Inside a robot's sensor pod, one bracket holds everything that looks ahead or up. It stands on four bosses with M4 inserts. From the midpoint of the rear pair, x forward, y left, z up, these are at x 0 and 22, y ±48. A depth camera and a colour camera sit with their backs at x 37, centred at y 12, z 212 and y −19, z 201, with upright M3 pairs 90 and 28 mm apart. A satellite receiver goes behind them at z 66 (M3, 50 mm apart). A work lamp at x 19 (M3, 28 mm apart across) and a stick-on 40 mm antenna at x −27 stand at z 274. The housing is 79 mm wide inside at the cameras. The load is 275 g, and the view mustn't shake. Twenty a year.

The load is trifling; stiffness is what counts, as the cameras sit over 200 mm above the feet. A flat 2 mm strip would nod. Folded into a channel 72 mm wide, with cheeks 16 mm deep at the top, it is some seventy times stiffer, holes aside. The cheeks deepen to 46 mm at the foot, where the bending is greatest.

One blank of 2 mm 5052 gives the lot, laser cut, folded and powder coated. The web carries the cameras in front and the receiver behind. Its top folds back into a shelf for lamp and antenna, and the cheeks turn out into two feet, whose screws can be reached from above.

Holes of 17 mm behind the cameras and 11 mm under the lamp let plugs and leads through. Screw holes are 3.4 and 4.5 mm.

CAD program (FreeCAD, mm):

```python
"""Sensor bracket. A channel with tapered cheeks, two feet and a shelf.

Drawn from the pod's axis and underside: the brief's datum, on top of the bosses, lies at x 89, y 0, z 14.
"""

import math

import FreeCAD as App
import Part
from FreeCAD import Vector

SIDES = (-1, 1)  # right, left
THIN = 2
CLEAR = {3: 3.4, 4: 4.5, 5: 5.5, 6: 6.6, 8: 9}  # clearance holes
BOSS_Z = 14
MAST_X, MAST_W, MAST_TOP, MAST_FOOT, MAST_CHEEK, SHELF_BACK = 126, 72, 288, 22, (46, 16), 38  # the cheeks' depth at the foot and at the top
MAST_SCREWS = [(x, s * 48) for x in (89, 111) for s in SIDES]
DEPTH_AT, CAMERA_AT, RECEIVER_AT = (12, 226), (-19, 215), (0, 80)  # (y, z) on the sensor bracket
DEPTH_PITCH = 90
CAMERA_PITCH = 28
RECEIVER_PITCH = 50
LAMP_PITCH = 28
LAMP_X = 108


def outline(corners):
    """A polygon; a third number at a corner is its radius."""
    points = [Vector(c[0], c[1], 0) for c in corners]
    edges, ends = [], []
    for i, c in enumerate(corners):
        p = points[i]
        start = end = p
        if len(c) > 2:
            r = c[2]
            a = (points[i - 1] - p).normalize()
            b = (points[(i + 1) % len(points)] - p).normalize()
            half = a.getAngle(b) / 2
            start, end = p + a * (r / math.tan(half)), p + b * (r / math.tan(half))
            middle = p + (a + b).normalize() * (r / math.sin(half) - r)
            edges.append(Part.Arc(start, middle, end).toShape())
        ends.append((start, end))
    for i in range(len(ends)):
        edges.append(Part.LineSegment(ends[i - 1][1], ends[i][0]).toShape())
    return Part.Face(Part.Wire(Part.sortEdges(edges)[0]))


def folded(middle, t):
    """Section of a bent sheet from the corners of its middle line, each with its inside radius."""
    ways = [Vector(b[0] - a[0], b[1] - a[1], 0).normalize() for a, b in zip(middle, middle[1:])]
    faces = {1: [], -1: []}
    for corner, a, b in zip(middle, [ways[0], *ways], [*ways, ways[-1]]):
        mitre = Vector(-a.y - b.y, a.x + b.x, 0) * (1 / (1 + a.dot(b)))
        for side, points in faces.items():
            p = Vector(corner[0], corner[1], 0) + mitre * (side * t / 2)
            points.append((p.x, p.y, *[r + t * (side * a.cross(b).z < 0) for r in corner[2:]]))
    return outline(faces[1] + faces[-1][::-1])


def extruded(face, base, rotation, way):
    """The face, drawn in XY, moved to its plane and extruded."""
    face.Placement = App.Placement(base, rotation)
    return face.extrude(way)


X = Vector(1, 0, 0)
Y = Vector(0, 1, 0)
Z = Vector(0, 0, 1)
FLAT = App.Rotation()
XZ = App.Rotation(X, 90)
YZ = App.Rotation(Vector(1, 1, 1), 120)  # x along y, y along z


def pair(place, pitch):
    return [(place[0], place[1] + s * pitch / 2) for s in SIDES]


SENSOR_SCREWS = pair(DEPTH_AT, DEPTH_PITCH) + pair(CAMERA_AT, CAMERA_PITCH)
RECEIVER_SCREWS = pair(RECEIVER_AT, RECEIVER_PITCH)
LAMP_SCREWS = [(LAMP_X, s * LAMP_PITCH / 2) for s in SIDES] if False else pair((LAMP_X, 0), LAMP_PITCH)

x, y, bend, heel = MAST_X - THIN / 2, (MAST_W - THIN) / 2, 2 * THIN, MAST_X - MAST_CHEEK[0]
sole, low, high, shelf = BOSS_Z + THIN / 2, BOSS_Z + bend + THIN, MAST_TOP - bend - THIN, MAST_TOP - THIN / 2

channel = folded([(heel, -y), (x, -y, THIN), (x, y, THIN), (heel, y)], THIN)
bracket = extruded(channel, Z * low, FLAT, Z * (high - low))
taper = outline([(heel, low + 10), (MAST_X - MAST_CHEEK[1], high), (heel, high)])
bracket = bracket.cut(extruded(taper, Y * -MAST_W, XZ, Y * (2 * MAST_W)))

half_shelf = MAST_W / 2 - bend
section = folded([(x, high), (x, shelf, THIN), (SHELF_BACK, shelf)], THIN)
parts = [extruded(section, Y * -half_shelf, XZ, Y * (2 * half_shelf))]
for s in SIDES:
    section = folded([(s * y, low), (s * y, sole, THIN), (s * (y + MAST_FOOT), sole)], THIN)
    parts.append(extruded(section, X * heel, YZ, X * (MAST_CHEEK[0] - bend - THIN)))
bracket = bracket.multiFuse(parts).removeSplitter()

holes = []
for places, d in ((SENSOR_SCREWS + RECEIVER_SCREWS, CLEAR[3]), ([DEPTH_AT, CAMERA_AT], 17)):
    holes += [Part.makeCylinder(d / 2, THIN, Vector(MAST_X - THIN, *p), X) for p in places]
for places, d, z in (
    (LAMP_SCREWS, CLEAR[3], MAST_TOP - THIN),
    ([(LAMP_X, 0)], 11, MAST_TOP - THIN),  # the lamp's lead
    (MAST_SCREWS, CLEAR[4], BOSS_Z),
):
    holes += [Part.makeCylinder(d / 2, THIN, Vector(*p, z)) for p in places]

result = bracket.cut(holes).removeSplitter()
Part.show(result)
```
